- One bar is the hinge for both wheel arms of a robot, and also resists its sideways lean.
- Datum: the robot's middle, distances to each side (mm).
- Runs in 12 bore bushes in two forks that reach from 129 to 187. It is slid in from one end through everything.
- Arms are centred at 158. Each is fixed by two 4 pins through the bar, at 151 and 165.
- Friction clamps grip it at 99 to 123 and need a hard, smooth 12 diameter.
- Each wheel sits 100 behind the bar and carries 147 N. The arms swing 5.5 degrees each way, also in opposite directions.
- Wanted: about 15 N for each millimetre of height difference between the wheels. A wheel must stay down in a 4 mm hollow.
- Indoors, with constant small movements.
- 40 a year.

A plain 12 mm bar would be too stiff. Over the 316 mm between the arms it gives about 50 N/mm, so a 4 mm hollow would take 200 N from a wheel that carries 147 N, and the wheel would lift.

So the middle is turned down to a neck of 7 mm, 96 mm long, with 10 mm tapers at its ends to spread the stress. With the tapers and thick ends the bar twists like 125 mm of neck: 80,000 x 236 / 125 / 100² = 15 N/mm.

With the arms at opposite stops the twist is 11 degrees. That takes 29 N m and puts 430 MPa of shear in the neck. C45 hardened to 45 HRC stands this, and the same hardness resists wear in the bushes and clamps.

Outside the neck the bar is ground to 11.97 mm over its whole 374 mm length. Nothing is thicker, so it slides in from one end. The four 4 mm pin holes are drilled in one jig before hardening, so both arms line up.

The model, in CadQuery:

```python
"""Pivot bar. It lies across the robot, but stands upright here: Z runs along it, and Z = 0 is the robot's middle."""

import cadquery as cq

SPRING_PIN = (4, 22)
ARM_IN = 143
ARM_T = 30
ARM_MID = ARM_IN + ARM_T / 2
FORK_W = 58
BAR_D = 12
CROSS_PIN_PITCH = 14
EDGE = 0.5  # lead-in chamfer
PIVOT_BAR = (BAR_D - 0.03, 2 * ARM_MID + FORK_W)
BAR_NECK_D, BAR_NECK_L, BAR_TAPER = 7, 96, 10

BAR_PIN_HOLES = [(0, side * ARM_MID + y) for side in (1, -1) for y in (CROSS_PIN_PITCH / 2, -CROSS_PIN_PITCH / 2)]

bar = cq.Workplane("XY").circle(PIVOT_BAR[0] / 2).extrude(PIVOT_BAR[1] / 2, both=True).faces("|Z").edges().chamfer(EDGE)

neck = (
    cq.Workplane("XZ")
    .polyline(
        [
            (BAR_D / 2, -BAR_NECK_L / 2 - BAR_TAPER),
            (BAR_D / 2, BAR_NECK_L / 2 + BAR_TAPER),
            (BAR_NECK_D / 2, BAR_NECK_L / 2),
            (BAR_NECK_D / 2, -BAR_NECK_L / 2),
        ]
    )
    .close()
    .revolve(360, (0, 0), (0, 1))
)

pin_holes = cq.Workplane("XZ").pushPoints(BAR_PIN_HOLES).circle(SPRING_PIN[0] / 2).extrude(BAR_D / 2, both=True)

result = bar.cut(neck).cut(pin_holes)
```
